An air outlet has a plastic ball, 71.7 mm in diameter, that people tilt by hand up to 30° in any direction. It must stay where it is put, and warm peroxide vapour must not blow past it.

Between the two halves of the ball's socket is a groove for the part that does both jobs. The groove is 77 mm across at its bottom and runs from 3.5 to 7.5 mm behind the ball's centre. The socket is closed by a thread, so the part can be laid in before the halves meet. A finger on a tab 18 mm ahead of the ball's centre should move it with 10 to 20 N. Eight outlets on each of 120 machines need 960 a year.

The part needs steady friction on a surface that wanders by 30°, without grease. Soft polyester felt does that: it follows the ball, takes up moulding scatter and slows the leak. A hard ring would grip or rattle with every tenth of a millimetre.

A flat ring cut from 4 mm felt fills the groove, 77 mm outside. The bore is 70.3 mm. Halfway across the groove the ball measures 70.85 mm, so it presses the felt back by 0.28 mm on a radial thickness of 3.35 mm, a little under a tenth.

I expect about 0.25 N·m from this, or 14 N at the tab. Friction of felt is hard to predict, so it has to be tried with the real ball. If it is off, only the bore of a cheap cut ring changes.

The model, in build123d:

```python
"""Louvre seal. Soft polyester felt, squeezed 8% by the ball: the louvre turns at 0.25 N m, which is 14 N on its tab.

z points forward, out of the outlet; the ball's centre is at z = -7.
"""

from build123d import *

SEAL_Z = -12.5
SEAL_BORE = 70.3
SEAL_GROOVE_D = 77
SEAL_GROOVE_W = 4


def rounded(corners):
    """A closed outline through corners (x, y) or (x, y, radius)."""
    with BuildSketch() as outline:
        with BuildLine():
            Polyline([corner[:2] for corner in corners], close=True)
        make_face()
        for x, y, *radius in corners:
            if radius and radius[0] > 0:
                fillet(outline.vertices().sort_by_distance((x, y, 0))[0], radius[0])
    face = outline.face()
    return face if face.normal_at().Z > 0 else -face


def turned(corners):
    """A solid of revolution about z, from corners (radius, z)."""
    with BuildPart() as solid:
        revolve(Plane.XZ * rounded(corners), Axis.Z)
    return solid.part


SEAL_FLOOR = SEAL_Z + SEAL_GROOVE_W / 2
SEAT_NOSE = SEAL_Z - SEAL_GROOVE_W / 2
outer = SEAL_GROOVE_D
bore = SEAL_BORE
z0 = SEAT_NOSE
z1 = SEAL_FLOOR

result = turned([(bore / 2, z0), (outer / 2, z0), (outer / 2, z1), (bore / 2, z1)])
```
